A user lifts a 1.6 kg window robot off the glass by this strap, which must lie flat at other times and rise at least 15 mm in the middle for the fingers. Each end sits over a pair of 6.4 mm posts, 26 mm apart across the strap; the two pairs are 170.5 mm apart. At the first pair the covering block leaves a gap of 3.0 mm, and room for 7.4 mm of strap beyond the posts' centres. At the second pair the gap is 3.4 mm and the room 15 mm. The blocks are 42 mm wide inside. Toward the middle they reach 6.5 mm past the posts' centres and hold the strap down that far, so 157.5 mm of it is free to rise. A hasty lift pulls with 50 N at the middle, the strap gets wet now and then, and 30,000 a year are wanted.

The strap has to be short enough to lie flat and long enough to get a hand under. I solve that with a sliding end.

It is one flat piece of 3 mm leather, 190 × 39 mm, cut with a steel-rule die that also punches the holes. Leather bends easily and feels good in the hand.

At the first pair of posts the holes are round, 6.6 mm, and the block clamps the leather in its 3.0 mm gap. At the second pair they are slots 14.6 mm long, and the 3.4 mm gap lets the strap slide by 6 mm toward the middle. Over the free 157.5 mm this gives a bow of √(3 × 157.5 × 6 / 8) = 18.8 mm.

The slide alone needs slots of 12.6 mm, but these would leave the flat strap only 0.2 mm to grow. Leather pulled while wet stretches for good, and 1% of 170.5 mm is 1.7 mm: the strap would then stand up by √(3 × 157.5 × 1.5 / 8) = 9.4 mm instead of lying flat. So the slots run 2 mm further toward the middle. The 2 mm of room behind the strap's end just allows this growth, and the lift stays the same.

Pulled to a point, the strap rises 22 mm and carries about 93 N, or 47 N at each post. On 6.4 × 3 mm of leather that is 2.4 MPa. The leather would sooner tear out behind the round holes, where only 3.2 mm is left to the strap's end: two flanks of 3.2 × 3 mm, again 2.4 MPa. Hides vary, so soaked samples must hold 100 N at the middle, twice the hasty lift, before a leather is chosen.

CAD program (CadQuery, mm):

```python
"""Strap, lying flat with its underside at z = 0. The first pair of posts is at y = 86.5, the second at y = -84."""

import cadquery as cq

BOSS_D = 6.4
STRAP_W = 39
STRAP_T = 3
STRAP_SLIDE = 6
STRAP_GROWTH = 2  # leather pulled while wet stretches for good
BUTTON_BLOCK_Y = 80
CABLE_BLOCK_Y = -77.5
STRAP_POSTS = [(s * 13, y) for y in (BUTTON_BLOCK_Y + 6.5, CABLE_BLOCK_Y - 6.5) for s in (1, -1)]


def strap_ends():
    return STRAP_POSTS[2][1] - STRAP_SLIDE - 7, STRAP_POSTS[0][1] + 6.5


def make_strap():
    y0, y1 = strap_ends()
    strap = (
        cq.Workplane("XY")
        .center(0, (y0 + y1) / 2)
        .rect(STRAP_W, y1 - y0)
        .extrude(STRAP_T)
        .edges("|Z")
        .fillet(2)
    )
    holes = cq.Workplane("XY").pushPoints(STRAP_POSTS[:2]).circle((BOSS_D + 0.2) / 2).extrude(STRAP_T)
    slots = (
        cq.Workplane("XY")
        .pushPoints([(x, y - (STRAP_SLIDE - STRAP_GROWTH) / 2) for x, y in STRAP_POSTS[2:]])
        .slot2D(BOSS_D + 0.2 + STRAP_SLIDE + STRAP_GROWTH, BOSS_D + 0.2, 90)
        .extrude(STRAP_T)
    )
    return strap.cut(holes).cut(slots)


result = make_strap()
```
